Our microphone mount ends in a moulded nylon barrel that needs a durable 5/8-27 thread at its mouth. Two things screw into it: boom-arm studs up to 12 mm long, and a 12 mm long thread adapter that sits 0.3 mm below the mouth.

The barrel is 22.8 mm across at the mouth, with flutes 0.3 mm deep in its outside. A fork slot starts 20 mm above the mouth. Leave about 2 mm of nylon everywhere. A lock nut bears on the mouth's face and can load the thread with 1.3 kN and 3 N m, which must not turn or draw your part. The barrel is moulded under pressure, and no melt may get into the thread. 200,000 a year, please.

A thread that is used again and again wants metal, and brass C360 turns and taps fast. The insert is 18 mm across and 17 long. That leaves about 2.1 mm of nylon under the flutes and 3 mm below the fork slot.

It is blind. The barrel is moulded round it with the mouth sealed on the mould's core, so the closed end keeps melt out of the thread. The thread is 13.5 mm deep, for 12 mm studs and for the adapter at 12.3. Behind it, a 15 mm bore runs on to 15.5 mm as room for the tap and leaves a floor of 1.5 mm.

The wall outside the thread is only 1.1 mm. The outside is therefore knurled while the bar is still solid, and drilled and tapped afterwards. A flat-ended tool finishes the bore: the point of an ordinary 15 mm drill is 4.5 mm long and would break through the floor. The diamond pattern holds against both twist and pull. A 0.2 mm chamfer leads studs in.

CAD program (CadQuery, mm):

```python
"""Insert. Tapped 5/8-27 UNS for studs to 12 mm long; blind, so that no melt reaches the thread."""

import cadquery as cq

big_d = 15.875
insert_d, insert_l = 18, 17
big_depth, big_core_d, big_core_depth = 13.5, 15, 15.5

# the diamond knurl that keys it against pull and twist is drawn plain
r = insert_d / 2
b, c = big_d / 2, big_core_d / 2

result = (
    cq.Workplane("XZ")
    .polyline([
        (r, 0),
        (r, insert_l),
        (0, insert_l),
        (0, big_core_depth),
        (c, big_core_depth),
        (c, big_depth),
        (b, big_depth),
        (b, 0.2),
        (b + 0.2, 0),
    ])
    .close()
    .revolve(360, (0, 0, 0), (0, 1, 0))
)
```
